Carries a tractor's control units, about 6 kg, wired on the bench and then fitted through an opening 350 mm wide, from height 215 to 875. Positions, seen from the opening: to the right of the middle, height from the floor.

- Tower's steel wall behind: M5 threads at ±153, heights 247, 515, 678.
- M5 patterns, width × height, centred at: inverter 160 × 120 (-65, 770); contactor 0 × 84 (125, 775); main fuse 0 × 94 (62, 775); branch fuses 88 × 0 (85, 682); steering controller 114 × 94 (-85, 600); rail 126 × 0 (85, 450); charger 234 × 90 (0, 305).
- M5 singles: relay bracket (-156, 434 and 466); earths (-140, 385), (-60, 243).
- Circuit board: M3, 110 × 80 (85, 595).
- The bay is closed, so heat must leave through the wall.
- Humid. 60 a year.

Heat decides the material. In a closed bay the inverter and charger can only cool through what they are screwed to, so the plate is bare aluminium and lies flat on the tower's wall. Temperatures at 40 °C outside are to be tested.

At 6 mm the plate spreads the heat, and takes M5 threads. The screws reach 5 mm into them, one diameter, or 4.6 mm at the earths, and so end at least 1 mm short of the steel. All units are therefore screwed from the front, with no nuts behind, and the back stays flat against the steel. There are 24 M5 threads and four M3.

It measures 330 × 620 mm with 8 mm corners. That leaves 10 mm at each side of the opening and 20 mm above and below, so the wired plate goes in straight. Six 5.5 mm holes meet the wall's threads.

The outline is laser-cut, then the threads are drilled and tapped. Bare metal also gives the earth screws their contact.

The model, in FreeCAD:

```python
"""Electrical plate."""

import FreeCAD as App
import Part
from FreeCAD import Vector

PLATE = 6
CLEAR = {3: 3.4, 4: 4.5, 5: 5.5, 6: 6.6, 8: 9, 10: 11, 12: 13.5}
BOARD_PLATE = (330, 620, 545)  # wide, high, middle
BOARD_PLATE_SCREWS = [(a, b) for a in (-153, 153) for b in (247, 515, 678)]
GEAR = {  # place, pitch of the M5 screws
    "inverter": ((-65, 770), (160, 120)),
    "contactor": ((125, 775), (0, 84)),
    "fuse": ((62, 775), (0, 94)),
    "branch fuses": ((85, 682), (88, 0)),
    "servo amplifier": ((-85, 600), (114, 94)),
    "rail": ((85, 450), (126, 0)),
    "charger": ((0, 305), (234, 90)),
}
EARTH_AT = (-140, 385)
BOND_AT = [(-60, 243), (-100, 224)]
GUIDANCE_AT = (85, 595)
GUIDANCE_PITCH = (110, 80)
RELAY_AT = (-140, 450, 37)
RELAY_SCREWS = [(RELAY_AT[0] - 16, RELAY_AT[1] + s * 16) for s in (1, -1)]


def corners(across, up, at=(0, 0)):
    return sorted({(at[0] + a * across / 2, at[1] + b * up / 2) for a in (-1, 1) for b in (-1, 1)})


GEAR_SCREWS = [p for at, pitch in GEAR.values() for p in corners(*pitch, at)]

wide, high, middle = BOARD_PLATE
plate = Part.makeBox(wide, high, PLATE, Vector(-wide / 2, middle - high / 2, -PLATE))
plate = plate.makeFillet(8, [e for e in plate.Edges if e.BoundBox.ZLength > PLATE / 2])

holes = []
for places, d in ((BOARD_PLATE_SCREWS, CLEAR[5]), (GEAR_SCREWS + RELAY_SCREWS + [EARTH_AT, BOND_AT[0]], 5), (corners(*GUIDANCE_PITCH, GUIDANCE_AT), 3)):
    for x, y in places:
        holes.append(Part.makeCylinder(d / 2, PLATE + 2, Vector(x, y, -PLATE - 1)))

result = plate.cut(holes)
Part.show(result)
```
